Each rotor of a pocket quadcopter rides on a folding arm, 800,000 arms a year, used dry or humid. Datum: fold axis, x along the open arm, ground z 0, mm.

- Body: pin radius 1.7 to z 15.2 on a spigot radius 3.6 to z 11; a post of the lid, radius 1.5, stands on the pin's end; seat z 9.55; wall round the hub from radius 5.8 out, open where the arm swings; lid edge z 13.3, from radius 5 out, with a bore of radius 4.7 above its lead-in.
- Swing: 90° anticlockwise. A fixed lug from radius 4.75 fills the space between the folded arm and 152°; it is the stop both ways.
- Latch: a sprung nose, tip radius 0.55 centred at radius 5.5, −45°. It gives way outward and clockwise. At most 5 N at the motor.
- Motor: 6 x 15 can at x 17.5, top z 19.4, cooled by downwash.
- Two 0.5 leads run from its base to the hub's top, then toward 180°.
- Cover: from below, z 9.6; hooks beyond the motor, bar underside z 16.
- Load: 10 N at the motor, any way.

PA6 is tough, slides well on a plastic pin and bears a warm motor; injection moulding suits the shape, which is cored from below.

The beam is an open channel with 0.8 mm walls, and the leads lie in it. At the hub, 130 N·mm on 4.4 mm³ gives about 30 MPa. An inner bush runs on the pin with 0.1 mm a side. The leads pass round it and leave by an outlet centred on 135°, which swings equally to both sides of 180°.

A flange between seat and lid takes tilting, and its end meets the lug. The cam has a notch for each position. The nose yields against the cam's motion when folding starts and with it when opening starts, so the flanks are 30° and 65°.

The motor presses into a 5.87 mm bore under a lip; the interference allows for damp nylon. Two pillars leave the can's sides open to the air.

The model, in build123d:

```python
"""Arm."""

import functools
import math
from build123d import *

REACH = 17.5  # fold axis to rotor axis
FOLD = 90  # an arm swings in anticlockwise, from the diagonal
DRAFT = 1
ARM_WALL = 0.8  # arms and their covers
PLAY = 0.1  # a side, between mouldings
LEAD_IN = 0.3
CORNER_R = 0.4  # inside corners
SPIGOT_TOP = 11
PIN_R = 1.7
HUB_R, HUB_BORE, HUB_TOP = 4.65, 3.8, 14.9
BUSH_R, BUSH_TOP = 2.45, 16.4  # the hub's bush runs on the pin, and keeps the leads from pin and post
OUTLET_R, OUTLET_ARC = 4, (95, 175)  # the leads leave the hub's top here; their plug passes too
TRACK_R = 5.4  # the hub's flange between seat and lid
STOP_END = 152
NOSE_ANGLE = -45
NOSE_AT = 5.5
NOSE_R = 0.55
CAM_R, NOTCH_FLOOR, FLANK_R = 5.65, 4.8, 5  # the flanks are arcs, so that they grow no steeper toward the crest
OPEN_FLANK, FOLDED_FLANK = (30, 0.2), (65, 0.25)  # slope to the tangent, and how far the nose stands into it at the stop
ARM_Z, BEAM_TOP = 9.6, 13.15  # 0.2 of end play between seat and lid
BEAM_ROOT, BEAM_TIP = 2.2, 4  # half widths at the fold axis and at the rotor axis
POD_R, POD_CAP_R, POD_HOLE_R = 4.5, 3.75, 1.5  # the pod is a ring on the beam and a cap on two pillars
AIR_R = 3.8  # the downwash passes between ring and motor
PILLAR_R, PILLAR_W = 4.45, 2.8
CRADLE_W = 3.6  # the pillars' inner faces steady the can
CATCH_R, CATCH_W, CATCH_Z, SHUT_OFF = 5.35, 2.4, 15.8, 3  # its sides lean as the steel that forms its ramp
MOTOR_D = 6
MOTOR_Z = 19.4
MOTOR_GRIP, MOTOR_SEAT = 0.13, 2.9  # the pod's bore is so much under the can, over that length, and still grips when the nylon is damp and warm
POD_TOP = MOTOR_Z + ARM_WALL


def lean(height):
    return height * math.tan(math.radians(DRAFT))


def polar(radius, angle):
    return radius * math.cos(math.radians(angle)), radius * math.sin(math.radians(angle))


def turned(profile, start=0, end=360):
    """A profile of (radius, z) revolved about z between two angles."""
    with BuildPart() as ring:
        with BuildSketch(Plane((0, 0, 0), x_dir=(*polar(1, start), 0), z_dir=(*polar(1, start - 90), 0))):
            Polygon(*profile, align=None)
        revolve(axis=Axis.Z, revolution_arc=end - start)
    return ring.part


def post(radius, z0, z1, slope=-1):
    """A round post with its radius at z0; drafted narrower toward z1, or wider with slope = 1."""
    return turned([(0, z0), (radius, z0), (radius + slope * lean(abs(z1 - z0)), z1), (0, z1)])


def prism(outline, z0, z1, taper=DRAFT, inset=0):
    """An outline at z0, less an inset, extruded and drafted narrower toward z1."""
    way = (0, 0, math.copysign(1, z1 - z0))
    with BuildPart() as solid:
        with BuildSketch(Plane.XY.offset(z0)):
            Polygon(*outline, align=None)
            if inset:
                offset(amount=-inset, kind=Kind.INTERSECTION)
        extrude(amount=abs(z1 - z0), dir=way)
        if taper:
            draft(solid.faces().filter_by(Axis.Z, reverse=True), Plane((0, 0, z0), z_dir=way), taper)
    return solid.part


def block(x0, x1, y0, y1, z0, z1, taper=DRAFT):
    (left, right), (front, rear) = sorted((x0, x1)), sorted((y0, y1))
    return prism([(left, front), (right, front), (right, rear), (left, rear)], z0, z1, taper)


def rounded(solid, end):
    """The edges round its lowest (0) or highest (-1) face, filleted."""
    with BuildPart() as part:
        add(solid)
        fillet(part.faces().sort_by(Axis.Z)[end].edges(), CORNER_R)
    return part.part


def beam(inset, z0, z1, taper=DRAFT):
    """An arm's tapering beam between the two axes, drafted narrower from z0 to z1."""
    root, tip = BEAM_ROOT - inset, BEAM_TIP - inset
    return prism([(0, -root), (REACH, -tip), (REACH, tip), (0, root)], z0, z1, taper)


def hub_bore():
    """Room for spigot and pin, and round the bush a groove for the leads, with its outlet."""
    bore_r, foot, web = PIN_R + PLAY, SPIGOT_TOP + 2 * PLAY, HUB_TOP - ARM_WALL
    with BuildPart() as bore:
        add(turned([(0, ARM_Z), (HUB_BORE + LEAD_IN, ARM_Z), (HUB_BORE, ARM_Z + LEAD_IN), (HUB_BORE - lean(web - ARM_Z), web), (BUSH_R + lean(web - foot) / 2, web), (BUSH_R, foot),
                    (bore_r + LEAD_IN, foot), (bore_r, foot + LEAD_IN), (bore_r, BUSH_TOP - LEAD_IN), (bore_r + LEAD_IN, BUSH_TOP), (0, BUSH_TOP)]))
        add(turned([(BUSH_R + lean(web - foot) / 2, web), (BUSH_R + lean(web - foot) / 2, ARM_Z), (OUTLET_R + lean(HUB_TOP - ARM_Z) / 2, ARM_Z), (OUTLET_R, HUB_TOP), (BUSH_R + lean(web - foot) / 2, HUB_TOP)], *OUTLET_ARC))
    return bore.part


def pod_vents():
    """The open sides between the pillars, from the ring's underside to the cap."""
    seat = MOTOR_Z - MOTOR_SEAT
    with BuildPart() as vents:
        add(post(AIR_R + lean(BEAM_TOP - ARM_Z), ARM_Z, seat))
        add(block(-POD_R, POD_R, -CRADLE_W / 2, CRADLE_W / 2, seat, ARM_Z), mode=Mode.SUBTRACT)
    return vents.part


@functools.cache
def arm_room():
    """Hub bore, wire channel, motor bore and vents: all that is cored from below."""
    bore_r, ceiling, seat = (MOTOR_D - MOTOR_GRIP) / 2, BEAM_TOP - ARM_WALL, MOTOR_Z - MOTOR_SEAT
    mouth = bore_r + lean(seat - ARM_Z)
    with BuildPart() as room:
        add(rounded(beam(ARM_WALL, ARM_Z, ceiling), -1))
        add(post(HUB_BORE - PLAY, ARM_Z, ceiling), mode=Mode.SUBTRACT)
        with Locations((REACH, 0)):
            add(post(POD_R, ARM_Z, ceiling, slope=1), mode=Mode.SUBTRACT)
            add(block(-POD_R - PLAY, 0, -CRADLE_W / 2 - PLAY, CRADLE_W / 2 + PLAY, ARM_Z, ceiling))
            add(turned([(0, ARM_Z), (mouth + LEAD_IN, ARM_Z), (mouth, ARM_Z + LEAD_IN), (bore_r, seat), (bore_r, MOTOR_Z), (POD_HOLE_R, MOTOR_Z), (POD_HOLE_R, POD_TOP), (0, POD_TOP)]))
            add(pod_vents())
        add(hub_bore())
    return room.part


def pod_rib(profile, width, taper=DRAFT):
    """A turned profile on the pod's +x side, cut to a drafted width."""
    with BuildPart() as rib:
        add(turned(profile, -90, 90))
        add(block(0, 2 * POD_R, -width / 2, width / 2, ARM_Z, POD_TOP, taper), mode=Mode.INTERSECT)
    return rib.part


def notch(flank, way):
    """A notch along x with a lead-in at its lower edge; its working flank rises toward way * y."""
    (slope, preload), back, mouth, lead = flank, NOSE_R + LEAD_IN, CAM_R + 1, ARM_Z + LEAD_IN
    outline = [(x, way * y) for x, y in ((NOTCH_FLOOR, -back), (mouth, -2 * back), (mouth, FLANK_R / 2), (NOTCH_FLOOR, FLANK_R / 2))[::way]]
    x, y = polar(FLANK_R + NOSE_R - preload, 180 - slope)
    with BuildPart() as room:
        add(prism(outline, lead, BEAM_TOP, -DRAFT / 2))
        add(prism(outline, lead, ARM_Z, -45))
        with Locations((NOSE_AT + x, way * y)):
            add(turned([(0, ARM_Z), (FLANK_R - LEAD_IN, ARM_Z), (FLANK_R, lead), (FLANK_R - lean(BEAM_TOP - lead) / 2, BEAM_TOP), (0, BEAM_TOP)]), mode=Mode.SUBTRACT)
    return room.part


def detent_track():
    """The hub's flange and cam with a notch at each end of the cam, and a lead-in all along the lower edge."""
    rise = lean(BEAM_TOP - ARM_Z)
    with BuildPart() as track:
        for radius, arc in ((TRACK_R, (STOP_END - 360, 0)), (CAM_R, (NOSE_ANGLE - FOLD, NOSE_ANGLE))):
            add(turned([(HUB_BORE, ARM_Z), (radius - LEAD_IN, ARM_Z), (radius, ARM_Z + LEAD_IN), (radius - rise, BEAM_TOP), (HUB_BORE, BEAM_TOP)], *arc))
        for flank, way, angle in ((OPEN_FLANK, -1, NOSE_ANGLE), (FOLDED_FLANK, 1, NOSE_ANGLE - FOLD)):
            with Locations(Rot(0, 0, angle)):
                add(notch(flank, way), mode=Mode.SUBTRACT)
    return track.part


@functools.cache
def make_arm():
    hub_r, cap_r, pillar_r = HUB_R - lean(HUB_TOP - ARM_Z), POD_CAP_R - lean(POD_TOP - BEAM_TOP), PILLAR_R - lean(POD_TOP - ARM_Z)
    with BuildPart() as pod:
        add(turned([(0, ARM_Z), (POD_R, ARM_Z), (POD_R - lean(BEAM_TOP - ARM_Z), BEAM_TOP), (POD_CAP_R, BEAM_TOP), (cap_r, POD_TOP - LEAD_IN), (cap_r - LEAD_IN, POD_TOP), (0, POD_TOP)]))
        with PolarLocations(0, 2):
            add(pod_rib([(POD_HOLE_R, ARM_Z), (PILLAR_R, ARM_Z), (pillar_r, POD_TOP - LEAD_IN), (pillar_r - LEAD_IN, POD_TOP), (POD_HOLE_R, POD_TOP)], PILLAR_W))
        add(pod_rib([(POD_CAP_R, ARM_Z), (POD_R + PLAY / 2, ARM_Z), (CATCH_R, CATCH_Z - LEAD_IN), (CATCH_R, CATCH_Z), (POD_CAP_R, CATCH_Z)], CATCH_W, SHUT_OFF))  # the cover's catch
    with BuildPart() as arm:
        add(turned([(0, ARM_Z), (HUB_R, ARM_Z), (hub_r, HUB_TOP - LEAD_IN), (hub_r - LEAD_IN, HUB_TOP), (BUSH_R, HUB_TOP), (BUSH_R - lean(BUSH_TOP - HUB_TOP), BUSH_TOP), (0, BUSH_TOP)]))
        add(detent_track())
        add(rounded(beam(0, ARM_Z, BEAM_TOP), -1))
        with Locations((REACH, 0)):
            add(pod.part)
        add(arm_room(), mode=Mode.SUBTRACT)
    return arm.part


result = make_arm()
```
